Four rollers keep a film carriage from swaying on its mast, each running on the painted lip of a bent steel rail with a load of about 200 N at up to 81 mm/s, indoors and without grease. The roller's axis can be set between 22 and 25 mm from the lip, and the washers of the clamping screws begin 24 mm from that axis. It turns on a 6202 bearing, 35 mm outside and 11 mm wide, which a DIN 472 circlip of 35 x 1.5 mm must hold; the flat of the lip is about 10 mm wide. Yearly need: 800.

Steel would cut through the paint and ring along the mast, so the roller is PA6, turned from bar. Tread, bearing seat and groove are cut in one chucking and therefore run true to each other.

A diameter of 46 mm meets the lip a third of the way into the setting range and clears the screws' washers by 1 mm. It leaves 5.5 mm of nylon outside the bearing. The 16 mm width covers the lip's flat even if the carriage sits a little off.

The bearing is pressed in with 0.08 mm of interference, against a lip 1.9 mm thick with a 30 mm opening. Nylon creeps and the press fit alone would loosen in time, so the circlip takes over on the other side, in a groove of 37 mm. Chamfers of 0.5 mm break the tread's edges and lead the bearing in.

The model, in CadQuery:

```python
"""Side roller."""

import cadquery as cq

LEAD_IN = 0.5
B6202 = (15, 35, 11, 21.4)
BORE_CLIP = {35: (1.5, 37, 1.6), 55: (2, 58, 2.15)}  # DIN 472: thickness, groove diameter and width
ROLLER_W = 16
SIDE_ROLLER_D = 46
ROLLER_LIP_D = 30
ROLLER_SEAT_Z = 3.1

_, outside, width, _ = B6202
seat = outside - 0.08
_, groove, groove_width = BORE_CLIP[outside]

# The groove of a bore circlip, from the face that it holds.
clip_groove = (
    cq.Workplane("XY")
    .workplane(offset=ROLLER_SEAT_Z - groove_width)
    .circle(groove / 2)
    .extrude(groove_width)
)

roller = (
    cq.Workplane("XY")
    .circle(SIDE_ROLLER_D / 2)
    .extrude(ROLLER_W)
    .edges("%CIRCLE")
    .chamfer(LEAD_IN)
    .faces("<Z")
    .workplane(origin=(0, 0, 0))
    .cboreHole(ROLLER_LIP_D, seat, ROLLER_SEAT_Z + width)
    .cut(clip_groove)
    .faces("<Z")
    .edges(cq.selectors.RadiusNthSelector(0))
    .chamfer(LEAD_IN)
)

result = roller
```
